In a robot's counterbalance, oil at up to 220 bar pushes this piece along a steel cylinder, and it pulls a rod with it. The charge must last for months between services.

From the pressurised face, going back:
- The cylinder's bore is 50 mm, ground. There is 50 mm of room behind the face at the end of the stroke.
- The rod is 32 mm thick in front of the face. Behind it come a 28 mm step 8 mm long, an undercut to 15.5 mm, and an M24 thread to 38 mm.
- The oil presses on the rod's side only; the back is open to air. The net thrust on the rod is 25.5 kN, and the oil pushes the piece off the rod.
- Stroke 236 mm, up to four times a minute, 16 hours a day.

Quantity: 300 a year.

Two leak paths matter: round the outside, and along the rod. The piece is turned from phosphor bronze, which can run directly on the steel bore, so no separate guide ring is needed. It is 49.92 mm across and 40 mm long, which leaves 0.08 mm of play.

A groove 6 mm wide with a 42 mm floor holds the seal against the cylinder. At the face, a 32 mm counterbore takes an O-ring of 2.5 mm cord on the rod's 28 mm step and squeezes it to 2 mm. Behind it a close bore centres the piece on the step, and a ledge at 8 mm lets it be tightened. On a plain round piece, though, a tool could grip only the running surface, and would mar it. So the back face has two holes for a pin spanner, 6 mm wide and 8 mm deep, on a 37 mm circle. About 3.5 mm of metal remains between them and the thread, and as much outside them.

The M24 thread takes more than the thrust on the rod: the O-ring seals on the 28 mm step, so the oil presses on the piece from 28 to 50 mm across, with 29.7 kN. Over the 22.5 mm that the rod engages, this gives about 23 MPa of shear in the bronze. Between the thread and the groove's floor 9 mm of metal remains.

The model, in CadQuery:

```python
"""Piston."""

import cadquery as cq

SLIP = 0.04  # a spigot is this much under its bore
RUN = 0.08  # and a journal this much

FACE_CORD = 2.5
SQUEEZE = 0.5
CYLINDER_BORE = 50
PISTON_SEAL = (42, CYLINDER_BORE, -23, -17)
ROD_STEP = (28, -8)
SPANNER_HOLES = (6, 8, 37)  # in the back face, for a pin spanner: width, depth, circle

r = (CYLINDER_BORE - RUN) / 2
cord = ROD_STEP[0] / 2 + FACE_CORD - SQUEEZE
step = (ROD_STEP[0] + SLIP) / 2
PISTON = [
    (r - 1, -40), (r, -39), (r, -1), (r - 1, 0), (16.5, 0), (cord, -0.8), (cord, -4),
    (step, -4), (step, ROD_STEP[1]), (12, ROD_STEP[1]), (12, -39), (13, -40),
]  # fmt: skip

piston = cq.Workplane("XZ").polyline(PISTON).close().revolve(360, (0, 0), (0, 1))

bore, outer, z0, z1 = PISTON_SEAL
seal_groove = cq.Workplane("XY", origin=(0, 0, z0)).circle(outer / 2).circle(bore / 2).extrude(z1 - z0)
piston = piston.cut(seal_groove)

width, depth, circle = SPANNER_HOLES
drill = (
    cq.Workplane("XZ")
    .polyline([(0, 0), (width / 2, 0), (width / 2, depth), (0, depth + 0.3 * width)])
    .close()
    .revolve(360, (0, 0), (0, 1))
)
for x in (-circle / 2, circle / 2):  # each ends in the drill's point
    piston = piston.cut(drill.translate((x, 0, -40)))

result = piston
```
